Design the crank that moves three legs of a toy robot, 200,000 a year. It carries a 0.6 mm plastic link with a 2.0 mm hole round a circle of 2.4 mm radius, 14 times a second, with up to 15 mN m. Outward from the robot's middle plane, the driving gear has a D-shaped socket from 8.5 to 10.05 mm, 4.7 mm across with its flat 1.75 mm from the axis, and a pilot for a 1.4 mm screw behind it. A nylon bush with a 4.8 mm bore lies from 10.2 to 12.1 mm, in a 6.5 mm hole of the wall. The link's inner face runs at 14.25 mm. A child slips the link on by hand, without a clip, and it must stay on even if it strays 4 mm outward. The crank goes in from outside.

One acetal moulding does the whole job: it slides well in the nylon bush and in the link's eye. A D-shaped stub takes the torque in the gear, and a screw down the middle only holds the crank in. The screw's head sits in a 2.8 mm well, below the face of the disc, where the link cannot touch it.

The journal is 4.6 mm, with 0.2 mm of play in the bush. Outside it, a disc of 10.4 x 1.1 mm covers the wall's hole and carries the pin on a low boss, which ends 0.15 mm short of the link.

The pin is 1.8 mm thick and 5.5 mm long, so it still fills the eye when the link has strayed 4 mm. At the limit it takes 15/2.4 = 6.3 N. Close to the boss that bends its root with about 5 MPa, and with the link 4 mm out with about 50 MPa, which is tolerable only briefly. A 0.3 mm chamfer helps the child to find the eye.

The model, in CadQuery:

```python
"""Crank."""

import math
import cadquery as cq

THROW = 2.4  # of the cranks; the legs lift and swing 18 degrees each way
LEAD_IN = 0.3
JOURNAL = 4.6
STUB_FLAT = 1.7
STUB_X = 8.5
CRANK_SCREW = 1.4
CRANK_SCREW_X = 10.6
CRANK_SCREW_WELL = 2.8
CRANK_D, CRANK_X, CRANK_PIN, CRANK_BOSS = 10.4, (10.55, 12.35, 13.45, 14.1, 19.6), 1.8, 3.2  # CRANK_X: where journal, disc, boss and pin begin, and where the pin ends


def stub_face(z):
    """The D that keys a crank in its gear."""
    y = math.sqrt((JOURNAL / 2) ** 2 - STUB_FLAT**2)
    return (
        cq.Workplane("XY", origin=(0, 0, z))
        .moveTo(STUB_FLAT, y)
        .threePointArc((-JOURNAL / 2, 0), (STUB_FLAT, -y))
        .close()
    )


def crank_screw_well():
    depth = CRANK_X[3] - CRANK_SCREW_X
    r = CRANK_SCREW_WELL / 2
    floor_r = r - depth * math.tan(math.radians(0.5))
    return cq.Workplane(obj=cq.Solid.makeCone(floor_r, r, depth, cq.Vector(0, 0, CRANK_SCREW_X)))


def make_crank():
    """The flat carries the torque and the screw holds it on its gear. The pin is plain, and long enough to keep a link that strays outward."""
    part = stub_face(STUB_X).extrude(CRANK_X[0] - STUB_X).faces("<Z").edges().chamfer(0.3)
    for x, d, z0, z1 in zip((0, 0, THROW, THROW), (JOURNAL, CRANK_D, CRANK_BOSS, CRANK_PIN), CRANK_X, CRANK_X[1:]):
        part = part.union(cq.Workplane("XY", origin=(x, 0, z0)).circle(d / 2).extrude(z1 - z0))
    part = part.faces(">Z").edges().chamfer(LEAD_IN)
    part = part.cut(crank_screw_well())
    return part.cut(cq.Workplane("XY").circle(CRANK_SCREW / 2 + 0.1).extrude(CRANK_SCREW_X))


result = make_crank()
```
